Cooks need somewhere to put down the basket hook or the brush without it rolling into the oil or off the fryer. This part is a small rest for the deck's front right corner.

Measure from the pot's axis, x to the right and y to the back, with heights from the deck's flat top. There is one M5 thread in the deck at x 200, y -248. The deck ends at x 256.5 and y -340, and the pot's raised rim has a radius of 209 mm. The lid's handle comes close: its grip is 24 mm thick, ends at x 181, has its axis 57 mm up, and moves between y -207 and y -235. A fist has to fit round it. The tools weigh under 1 kg. Hot oil drips, detergent and bare hands are the daily conditions. We need 1,200 a year.

A tool laid here must be stopped on two sides, so I bend a shallow trough from one strip of 2 mm 304 stainless, laser-cut, folded and tumbled to take the edges off for bare hands.

The inner wall stands at x 187, between pot and tool. It is 40 mm high near the front and slopes down to 11 mm at the back. Beside the latched grip it is about 22 mm high, which leaves room for knuckles that a level 40 mm wall would take. The foot lies flat for 30 mm, with a 5.5 mm hole for the single screw. From there the sheet rises gently by 6 mm toward the outside, so that a tool rolls back inward. It ends at x 255, just inside the deck's edge. The bracket is 70 mm long.

The model, in CadQuery:

```python
"""Right bracket. Its origin is the front end of the inner wall's foot, on the deck's flat top at x 187, y -282 from the pot's axis."""

import math

import cadquery as cq

CLEAR_M5 = 5.5
BRACKET_X, BRACKET_Y, BRACKET_D, BRACKET_T, BRACKET_SCREW = 187, -282, 70, 2, (200, -248)

near = cq.selectors.NearestToPointSelector
slope = math.atan2(6, 68 - 30)
inner_bend = 30 - BRACKET_T * math.tan(slope / 2)

# The folded sheet, with bends of inner radius BRACKET_T
sheet = (
    cq.Workplane("XZ")
    .polyline([
        (0, 40),
        (0, 0),
        (30, 0),
        (68, 6),
        (68 - BRACKET_T * math.sin(slope), 6 + BRACKET_T * math.cos(slope)),
        (inner_bend, BRACKET_T),
        (BRACKET_T, BRACKET_T),
        (BRACKET_T, 40),
    ])
    .close()
    .extrude(-BRACKET_D)
    .edges(near((0, BRACKET_D / 2, 0)) + near((30, BRACKET_D / 2, 0)))
    .fillet(2 * BRACKET_T)
    .edges(near((BRACKET_T, BRACKET_D / 2, BRACKET_T)) + near((inner_bend, BRACKET_D / 2, BRACKET_T)))
    .fillet(BRACKET_T)
)

# The side view, which slopes the top of the upright flange
side = (
    cq.Workplane("YZ")
    .polyline([(0, -1), (0, 46), (BRACKET_D, 11), (BRACKET_D, -1)])
    .close()
    .extrude(70)
    .edges(near((35, 0, 46)))
    .fillet(6)
)

screw_hole = (
    cq.Workplane("XY")
    .center(BRACKET_SCREW[0] - BRACKET_X, BRACKET_SCREW[1] - BRACKET_Y)
    .circle(CLEAR_M5 / 2)
    .extrude(BRACKET_T, both=True)
)

result = sheet.intersect(side).cut(screw_hole)
```
